An 11 kg underwater vehicle is carried by two upright side plates. Set down, it leans on their feet and on a gripper, whose jaws hang 43 below them. Datum: mid-length, foot of the plate; sizes in mm.
- Two decks, 10 thick, meet the inner face at height 177, from 52 to 208 fore and aft; M5 screws at 80 and 190.
- A bottom plate, 10 thick, meets it at height 17 with two ends 48 wide, centred 117 fore and aft; M5 screws at 104 and 130.
- These plates reach 2 beyond the inner face.
- A thruster foot: four M3 on a 19 square, at mid-length, height 196. Its duct opens upward at height 216, close inside the plate; the blades reach height 205, and the cone on the spinning hub, 25 inside the plate, reaches 235.
- Floats on the decks, from 46 to 216 fore and aft and up to height 254, stand within 4 of the inner face at the handle's height.
- A lamp: one M4, 189 forward, height 14.
- Thruster jets 75 across pass at 45°, 95 fore and aft, height 128.
- The tether pulls aft with 200 N at 220 aft, height 128.
- Cables reach 229 aft and the housing between the plates reaches height 238; both need guarding.
- Sea water. 400 a year, for both sides.

The plate lives in sea water and should add little weight there, so I take 10 mm HDPE, routed from sheet; 400 a year would not repay a mould this large. At 460 × 265 mm it covers the cables and the housing. Both ends are alike, lamp and tether holes included, so one shape serves both sides.

Grooves 2 mm deep take the cross plates, so the screws do not carry the upright shear; 8 mm remain behind them. The grooves are 2.2 mm longer than the plates at each end, so fore and aft the eight M5 screws hold: of the tether's 200 N each takes 25 N, or 0.6 MPa on the 8 mm of HDPE. The large window runs from height 29 to 166, and the jets, whose top is at 165.5, pass through it. The stern post beside the small window is 19 mm wide. With 200 N on its 72 mm span it bends to about 3 MPa.

A slot 234 × 34 mm near the top makes the handle. The rail above is 16.5 mm deep; with half the weight, 54 N, at its middle it sees about 3.5 MPa.

The floats leave fingers only the slot's middle 95 mm or so, about one hand's width. A slot 19 mm high would hardly pass bare fingers and would stop gloved ones, which need about 30 mm. So it reaches from height 214.5 to 248.5, which leaves 32.5 mm above the thruster's duct, and the plate is 265 mm high to keep the rail's depth. Fingers still hang over the open thruster there and beside its spinning cone, so the vehicle may be lifted only with its power cut off at the cut-off switch. A warning at both ends of the slot says so; paint and labels hold badly on HDPE, so it is hot-stamped in yellow foil on the outer face.

The model, in CadQuery:

```python
"""Side plate. y runs up from the gripper's lowest point, 43 below the plate's foot; z runs inboard. Both ends are alike, so that one plate serves both sides."""

import cadquery as cq

LENGTH = 460
HEIGHT = 265
PLATE = 10
SKID_Z = 43  # the plate's foot; the gripper's jaws hang this far below it
CORNER_R = 18
# Gloved fingers need about 30 of the slots' height. A warning to cut the power before lifting is hot-stamped
# on the outer face, z = 0, at both ends of the handle slot
SLOT_Z, SLOT_H, HANDLE_L, END_SLOT_Y, END_SLOT_L = 231.5, 34, 234, 188, 44
WINDOW = [(132, 29, 40), (186, 52, 14), (152, 166, 25)]  # y, height, corner radius
POST_WINDOW = [(196, 72), (211, 72), (211, 144), (183, 144)]
BOTTOM_Z = SKID_Z + 12
BAR_Y = 117
BAR_W = 48
BAR_SCREW_Y = (BAR_Y - 13, BAR_Y + 13)
DECK_Z = SKID_Z + 172
DECK_Y = (52, 208)
DECK_SCREW_Y = (80, 190)
HOUSING, HOUSING_PLAY = 2, 0.4  # decks and bottom plate stand in grooves of the side plates
BRIDLE_D, BRIDLE_Y = 6, 220  # the tether's bridle is tied to the stern posts, on the level thrusters' line
FOOT = 44
FOOT_SQUARE = 19
UPRIGHT_Z = SKID_Z + 196
LAMP_AT = (143, -213, SKID_Z + 32)
LAMP_CLAMP_Y = -189
LAMP_PIVOT = 18
CLEAR = {2: 2.4, 2.5: 2.9, 3: 3.4, 4: 4.5, 5: 5.5}


def both_sides(half):
    """An outline from its right half."""
    return half + [(-x, *rest) for x, *rest in reversed(half)]


def rounded_block(points, length, height, r, depth, z=0):
    """Blocks with rounded upright edges, centred on the points."""
    return (
        cq.Workplane("XY", origin=(0, 0, z))
        .pushPoints(points)
        .rect(length, height)
        .extrude(depth)
        .edges("|Z")
        .fillet(r)
    )


FOOT_HOLES = [(a * FOOT_SQUARE / 2, b * FOOT_SQUARE / 2) for a in (-1, 1) for b in (-1, 1)]
SIDE_SCREWS = [
    (s * y, z + PLATE / 2)
    for ys, z in ((DECK_SCREW_Y, DECK_Z), (BAR_SCREW_Y, BOTTOM_Z))
    for s in (-1, 1)
    for y in ys
]
THRUST_Z = DECK_Z - FOOT
SIDE_HOLES = {
    CLEAR[5]: SIDE_SCREWS,
    CLEAR[4]: both_sides([(LAMP_CLAMP_Y, LAMP_AT[2] - LAMP_PIVOT)]),
    CLEAR[3]: [(a, UPRIGHT_Z + b) for a, b in FOOT_HOLES],
    BRIDLE_D: both_sides([(BRIDLE_Y, THRUST_Z)]),
}
HOUSINGS = both_sides([
    (sum(DECK_Y) / 2, DECK_Z + PLATE / 2, DECK_Y[1] - DECK_Y[0]),
    (BAR_Y, BOTTOM_Z + PLATE / 2, BAR_W),
])

window = (
    cq.Workplane("XY")
    .polyline([(y, SKID_Z + z) for y, z, _ in both_sides(WINDOW)])
    .close()
    .extrude(PLATE)
)
for (_, _, r), corners in zip(WINDOW, ("<Y", "<X or >X", ">Y")):
    window = window.edges("|Z").edges(corners).fillet(r)

post_window = (
    cq.Workplane("XY")
    .polyline([(y, SKID_Z + z) for y, z in POST_WINDOW])
    .close()
    .extrude(PLATE)
    .edges("|Z")
    .fillet(6)
)

slot_y = SKID_Z + SLOT_Z
plate = (
    rounded_block([(0, SKID_Z + HEIGHT / 2)], LENGTH, HEIGHT, CORNER_R, PLATE)
    .cut(window)
    .cut(rounded_block([(0, slot_y)], HANDLE_L, SLOT_H, 7, PLATE))
    .cut(rounded_block([(-END_SLOT_Y, slot_y), (END_SLOT_Y, slot_y)], END_SLOT_L, SLOT_H, 7, PLATE))
    .cut(post_window)
    .cut(post_window.mirror("YZ"))
    .faces("<Z or >Z")
    .edges()
    .chamfer(0.3)
)

for y, z, long in HOUSINGS:
    plate = plate.cut(
        rounded_block(
            [(y, z)],
            long + 2 * HOUSING + HOUSING_PLAY,
            PLATE + HOUSING_PLAY,
            HOUSING + 0.1,
            -HOUSING,
            z=PLATE,
        )
    )

for d, points in SIDE_HOLES.items():
    plate = plate.cut(cq.Workplane("XY").pushPoints(points).circle(d / 2).extrude(PLATE))

result = plate
```
